- Fixed body of a microscope stage, between the stand and the sliding plate.
- Datum: centre of the plate's top at zero travel; y rearward, z up.
- Stand: ring dovetail at y -13.5, 66 mm across the top, narrowing downward at 30° from vertical. Tool-free removal.
- Front clamp screw: M5, at z -14.8, plain 5 mm behind its thread.
- Ball rows: x ±62.5, z -13.2. Each needs two hardened wires, 1 x 130 mm, 1.32 mm inboard and 1.5 mm above and below.
- Ball cages: one spring pin a row, 1.5 x 8 mm, at y -7.5, pressed 5.5 mm into the groove's floor. It stands in the cage's slot and brings a creeping cage back at the stroke's ends.
- Plate: channel walls x ±63, ceiling z -10, underside z -16.
- Underneath, on M3 screws: rack against z -19 (x 47; y 20, 34, 48); vernier arm, 11.5 mm wide, against z -16.5 (y -24.5; x 49, 57); end-stop screw (x 56.5, y -3).
- A 50 N lean puts 50 x 150 / 125 = 60 N on one row.
- 5 to 40 °C, 70% ethanol; 800 a year.

The base has to hook onto a ring and guide a plate within a low build. It is milled from 6061-T6 and anodised: 800 a year hardly pays for a die-casting tool, and the race grooves would need milling anyway. Grooves and seat are cut in one set-up.

The seat is 67 mm wide at the top, 1 mm more than the ring. A second 67 mm circle, 4 mm further forward, lets the ring in from below. The base is then drawn forward, and two lugs at the rear hook under the dovetail. The clamp hole has 11.5 mm of thread behind a 5.2 mm bore that passes the plain stem.

The wires lie in the corners of 4 mm grooves, so the balls never touch aluminium. The top is 0.4 mm below the plate's ceiling. The side wings stop at z -16.5, as does the arm's slot, so the vernier arm passes 0.5 mm under the plate. The middle, 104 mm wide, goes down to z -19 for the rack.

The model, in build123d:

```python
"""Base."""

from math import radians, sqrt, tan
from build123d import *

M3 = 3
PLATE_D = 145
PLATE_H = 16
BALL_D = 3
WIRE_D = 1
GROOVE_H, GAP = 4, 1
WIRE_UP = (GROOVE_H - WIRE_D) / 2
WIRE_OUT = sqrt(((BALL_D + WIRE_D) / 2) ** 2 - WIRE_UP**2)
GROOVE_OUT = WIRE_OUT + WIRE_D / 2
CAGE_PIN_D = 1.5
CAGE_PIN_BORE = 5.5
Y_ROW_X = 62.5
Y_ROW_Z = -13.2
BASE_Y = -7.5
Y_STOP = (56.5, -3)  # near the rack's line, so that it does not twist the guide
VERNIER_Y = -24.5
ARM_SCREWS = (49, 57)
ARM_SLOT_END = 41
ARM_SLOT_W = 11.7
ARM_SLOT_R = 3.5
BASE_FOOT_W, BASE_W = 104, 2 * Y_ROW_X - GAP
BASE_L = 130
BASE_TOP, WING_Z, BASE_Z = -10.4, -16.5, -19
LIGHT_Y, SEAT_D, SEAT_ANGLE = -13.5, 67, 30
SEAT_FOOT_D = SEAT_D - 2 * (BASE_TOP - BASE_Z) * tan(radians(SEAT_ANGLE))
SEAT_RELIEFS = ((-4, 67), (8, 54))  # offset and diameter; they leave two lugs
CLAMP_Z = -14.8
CLAMP_D = 5
CLAMP_GUIDE_D, CLAMP_GUIDE_L = 5.2, 10
Y_RACK_SCREWS = (20, 34, 48)
Y_RACK_SCREW_X = 47
ABOVE = (Align.CENTER, Align.CENTER, Align.MIN)
BASE_TAPPED = [Y_STOP, *[(x, VERNIER_Y) for x in ARM_SCREWS], *[(Y_RACK_SCREW_X, y) for y in Y_RACK_SCREWS]]
BASE_PINS = [(side * (Y_ROW_X - GROOVE_OUT), BASE_Y, Y_ROW_Z) for side in (-1, 1)]

with BuildPart() as base:
    with BuildSketch(Plane.XZ.offset(-BASE_Y)):
        with Locations((0, BASE_TOP)):
            Rectangle(BASE_FOOT_W, BASE_TOP - BASE_Z, align=(Align.CENTER, Align.MAX))
            Rectangle(BASE_W, BASE_TOP - WING_Z, align=(Align.CENTER, Align.MAX))
        with Locations((-Y_ROW_X, Y_ROW_Z), (Y_ROW_X, Y_ROW_Z)):
            Rectangle(2 * GROOVE_OUT, GROOVE_H, mode=Mode.SUBTRACT)
    extrude(amount=BASE_L / 2, both=True)
    # Dovetail seat
    with Locations((0, LIGHT_Y, BASE_Z)):
        Cone(SEAT_FOOT_D / 2, SEAT_D / 2, BASE_TOP - BASE_Z, align=ABOVE, mode=Mode.SUBTRACT)
        for offset_y, d in SEAT_RELIEFS:
            with Locations((0, offset_y)):
                Cylinder(d / 2, PLATE_H, align=ABOVE, mode=Mode.SUBTRACT)
    with Locations(Plane((0, -PLATE_D / 2, CLAMP_Z), z_dir=(0, -1, 0))):
        CounterBoreHole(CLAMP_D / 2, CLAMP_GUIDE_D / 2, CLAMP_GUIDE_L, SEAT_D / 2)
    # Slot for the vernier's arm, and the tapped holes
    with BuildSketch(Plane.XY.offset(BASE_Z)):
        with Locations((ARM_SLOT_END, VERNIER_Y)):
            RectangleRounded(BASE_FOOT_W, ARM_SLOT_W, ARM_SLOT_R, align=(Align.MIN, Align.CENTER))
    extrude(amount=WING_Z - BASE_Z, mode=Mode.SUBTRACT)
    with Locations(BASE_TAPPED):
        Hole(M3 / 2, -2 * BASE_Z)
    with Locations([Plane(at, z_dir=(at[0], 0, 0)) for at in BASE_PINS]):
        Hole(CAGE_PIN_D / 2, CAGE_PIN_BORE)

result = base.part
```
